This flange holds the fixed upper end of a welded bellows, which seals a moving shaft into a vacuum valve. Heights are from the bonnet's top face, on which the flange stands.

The bonnet has a 76 mm hole and M5 threads 54 mm either side of the axis. The valve body comes down over the flange and seats on the bonnet. It has a round-ended recess 125 x 101 and 5 deep, whose ceiling seals on an 86 x 3 O-ring, then an 82 mm hole.

The bellows is 73 outside and 53 inside, of 0.12 mm diaphragms. It hangs from an inner rim, wanted 17.5 up, because it has to close to 52.5 mm after a 58 mm stroke. The 46 mm shaft runs through it, up to 2.8 off centre, and the shaft's head comes down to 22.

Air surrounds the bellows; inside it and above the flange is 1e-7 mbar. Bake is 120 °C. Make 120 a year.

The bellows needs length, and the body's floor has some to give, so the flange is a hat. Its crown rises 19.5 mm into the body and holds the bellows' rim at 17.5. With a flat flange most of that height would come off the 52.5 mm the bellows has when closed.

The crown is 79 outside and 76 inside, which leaves 1.5 mm round the bellows and 1.5 mm to the body. Its top stays 2.5 mm under the shaft's head.

At the mouth a lip 0.3 thick and 1.5 wide has the same 53 mm bore as the last diaphragm. The two edges lie flush and can be welded from above, and the thin lip melts with the 0.12 mm sheet instead of drawing its heat away.

The brim is 4.9 thick in a 5 mm recess, so the body seats on the bonnet and not on the brim. A groove 2.2 deep plus that 0.1 gap squeezes the 3 mm ring by 23%. It is milled from 316L plate, which welds cleanly and suits vacuum.

CAD program (build123d, mm):

```python
"""Bellows flange. A hat: its brim seals under the body, and the bellows reaches up into its crown.
The lip has the bore of the last diaphragm, so that the two edges lie flush in the open mouth and are welded from above."""

from build123d import *

DOWN = (0, 0, -1)
SIDES = (-1, 1)
CLEARANCE = {3: 3.4, 4: 4.5, 5: 5.5, 6: 6.6, 8: 9, 10: 11}
CSINK = 2.24  # ISO 10642 head, in diameters
EDGE = 0.25  # deburring chamfer on cut edges that a hand meets
BELLOWS_ID = 53
PLATE_L = 122
PLATE_W = 98
PLATE_T = 4.9
PLATE_SCREWS = [(s * 54, 0) for s in SIDES]
HAT_OD = 79
HAT_ID = 76
HAT_H = 19.5
PLATE_RING, PLATE_GROOVE = (86, 3), (4, 2.2)
LIP_T, LIP_W, LIP_RELIEF = 0.3, 1.5, 1.7  # the weld lip for the bellows' last diaphragm, and the step above it
HUB_H = LIP_T + LIP_RELIEF
BELLOWS_TOP = HAT_H - HUB_H


def turned(outline):
    """A solid of revolution about z from (radius, z) corners."""
    with BuildPart() as part:
        with BuildSketch(Plane.XZ):
            with BuildLine():
                Polyline(*outline, close=True)
            make_face()
        revolve(axis=Axis.Z)
    return part.part


def rim_edges(plate):
    """The outlines of a flat plate's two faces."""
    return [edge for face in plate.faces().filter_by(Axis.Z) for edge in face.outer_wire().edges()]


def sink(places, way, outline):
    """Cuts a round hole of (radius, depth) steps at each place."""
    tool = turned([(0, 0), *outline] + ([(0, outline[-1][1])] if outline[-1][0] else []))
    with Locations(*[Plane(origin=place, z_dir=way) for place in places]):
        add(tool, mode=Mode.SUBTRACT)


def countersunk(places, way, m, depth):
    head, shank = CSINK * m / 2, CLEARANCE[m] / 2
    sink(places, way, [(head, 0), (shank, head - shank), (shank, depth)])


def ring_groove(inner_d, outer_d, z, width, root=0):
    """Cuts a groove about z, with its middle at that height, and that radius in its inner corners."""
    with BuildSketch(Plane.XZ) as section:
        with Locations((inner_d / 2, z)):
            Rectangle((outer_d - inner_d) / 2, width, align=(Align.MIN, Align.CENTER))
        if root:
            fillet(section.vertices().group_by(Axis.X)[0], root)
    revolve(section.sketch, Axis.Z, mode=Mode.SUBTRACT)


mouth, inner, outer = BELLOWS_ID / 2, HAT_ID / 2, HAT_OD / 2
with BuildPart() as part:
    with BuildSketch():
        SlotOverall(PLATE_L, PLATE_W)
        Circle(inner, mode=Mode.SUBTRACT)
    extrude(amount=PLATE_T)
    chamfer(rim_edges(part), EDGE)
    add(turned([(inner, 0), (outer, 0), (outer, HAT_H), (mouth + LIP_W, HAT_H), (mouth + LIP_W, BELLOWS_TOP + LIP_T),
                (mouth, BELLOWS_TOP + LIP_T), (mouth, BELLOWS_TOP), (inner, BELLOWS_TOP)]))
    ring_groove(PLATE_RING[0], PLATE_RING[0] + 2 * PLATE_GROOVE[0], PLATE_T, 2 * PLATE_GROOVE[1])
    countersunk([(x, y, PLATE_T) for x, y in PLATE_SCREWS], DOWN, 5, PLATE_T)

result = part.part
```
